We need a small support, two per boat and 400 a year, that fixes a control box on top of a frame beam.

The beam is stainless square tube, 30 mm wide, with corners of 3 mm radius. The box stands lengthways on it and is wider than the beam. At each end the box has a flange 4 mm thick with two holes for M5 screws, 23 mm either side of the beam's centreline. One support goes under each flange. The screws go in from above, and nobody can hold a nut underneath once the boat is together.

Someone leaning on the lid may push it sideways with 100 N, 130 mm above the beam. That is 13 N m, shared by the two supports. The place is wet and often hosed.

The screws fall outside the beam, so the support is a short plate lying across it and sticking out on both sides.

Its share of the tipping load is 6.5 N m. Over screws 46 mm apart that makes 141 N up on one side and down on the other. Each acts 11 mm beyond the flat of the beam's top. With a width of 24 mm and a thickness of 1.5 mm the bending stress is 173 MPa, which 304 carries; 1 mm sheet would reach 389 MPa and bend.

The plate is 62 mm long with 4 mm corners. Its two 6.4 mm holes take M5 clinch nuts, pressed in from below before welding, so each screw finds its thread unaided. A nut's rim stays 3.6 mm clear of the beam's side.

It is a flat laser-cut blank with no bends, welded to the beam.

The model, in CadQuery:

```python
"""Box bearer. Lies across the front beam under a flange of the control box."""

import cadquery as cq

MEDIUM = 1.5
CLINCH_HOLE = 6.4
BOX_SCREW_X = 23
SIDES = (-1, 1)  # ahead of the beam, behind it

end, half = BOX_SCREW_X + 8, 12
bearer = (
    cq.Workplane("XY")
    .rect(2 * end, 2 * half)
    .extrude(MEDIUM)
    .edges("|Z")
    .fillet(4)
    .faces(">Z")
    .workplane(origin=(0, 0, MEDIUM))
    .pushPoints([(s * BOX_SCREW_X, 0) for s in SIDES])
    .hole(CLINCH_HOLE)
)

result = bearer
```
